Users of a robot plug their gripper's lines into this part on top of the outer arm's plastic cover. Take the centre of the cover's window as zero, with x toward the tool. The window is 81 mm long and 46 mm wide. Screw bosses for 2.9 mm tapping screws stand at x -42.5 and 32.5, y ±29. The flat area round it runs from x -50 to 56 and is 83 mm wide. The part must carry M12 and M10 air unions with 14 and 12 mm nuts, a 15-pin D-sub socket (39 mm long, M3 jack posts 33.3 mm apart), an M12 push button and an M4 earth point. Plugs are pushed in and pulled out by hand. The air is dry and clean. 400 are made yearly.

Hand forces on the plugs and the earth connection both favour metal, so this is a flat steel sheet, laser-cut and powder coated with the earth point masked.

At 3 mm thick it takes the jack posts' M3 threads directly, six turns each, with no loose nuts behind the socket.

The outline is 98 x 68 mm. It overlaps the window by at least 8 mm all round and stays on the flat area.

The socket and both unions stand in one row at y 12, with the button and earth stud in a second row near y -13. All their nuts and tails fall inside the window. The socket's flange and the smaller union's hexagon are about 1.5 mm apart, the tightest spot. The socket's opening is D-shaped, so it goes in only one way round.

The model, in CadQuery:

```python
"""User panel. The centre of the cover's window is at x = 117.5, y = 0 here; z = 0 is the face that lies on the cover."""

import math
import cadquery as cq

CLEAR = {3: 3.4, 4: 4.5, 5: 5.5, 8: 9}


def both_sides(xs, y):
    return [(x, side * y) for x in xs for side in (1, -1)]


PANEL_T = 3  # takes the threads of the jack posts
BIG_UNION = dict(tube=6, d=12, af=14, body=11.5, h=12)  # M12 x 1 bulkhead
SMALL_UNION = dict(tube=4, d=10, af=12, body=9.5, h=9.5)  # M10 x 1 bulkhead
DSUB = dict(l=39.2, w=12.5, t=1, shell=(24.7, 7.9, 5.5), flank=80, r=2, screws=[(16.65, 0), (-16.65, 0)],  # D-sub shell size A, IEC 60807
            body=(27.5, 10.7, 10), cutout=(28.8, 11.4))  # its rear shell and the panel cut-out for it
USER_PANEL = dict(start=68, end=166, w=68, r=3, window=(77, 158, 46), boss=7, pilot=2.3, screws=both_sides((75, 150), 29))
USER_PORTS = dict(big=(148, 12), small=(127, 12), dsub=(99, 12), button=(122, -12), earth=(104, -14))
BUTTON = dict(d=12, head=14, h=1.8, af=14, tail=20)  # M12 x 0.75


def dsub_outline(l, w):
    """The D of a D-sub, l long over its round corners."""
    corner = DSUB["r"] / math.tan(math.radians(DSUB["flank"] / 2)) - DSUB["r"]
    return cq.Sketch().trapezoid(l + 2 * corner, w, DSUB["flank"], angle=180).vertices().fillet(DSUB["r"]).reset()


def port_cutouts(panel, ports):
    return (
        panel.faces(">Z").workplane(origin=(0, 0, 0))
        .pushPoints([ports["big"]]).hole(BIG_UNION["d"] + 0.2)
        .pushPoints([ports["small"]]).hole(SMALL_UNION["d"] + 0.2)
        .center(*ports["dsub"])
        .placeSketch(dsub_outline(*DSUB["cutout"])).cutThruAll()
        .pushPoints(DSUB["screws"]).hole(3)
    )


panel = (
    cq.Workplane("XY")
    .center((USER_PANEL["start"] + USER_PANEL["end"]) / 2, 0)
    .rect(USER_PANEL["end"] - USER_PANEL["start"], USER_PANEL["w"])
    .extrude(PANEL_T)
    .edges("|Z").fillet(USER_PANEL["r"])
    .faces(">Z").workplane(origin=(0, 0, 0))
    .pushPoints(USER_PANEL["screws"]).hole(CLEAR[3])
    .pushPoints([USER_PORTS["button"]]).hole(BUTTON["d"] + 0.2)
    .pushPoints([USER_PORTS["earth"]]).hole(4)
)

result = port_cutouts(panel, USER_PORTS)
```
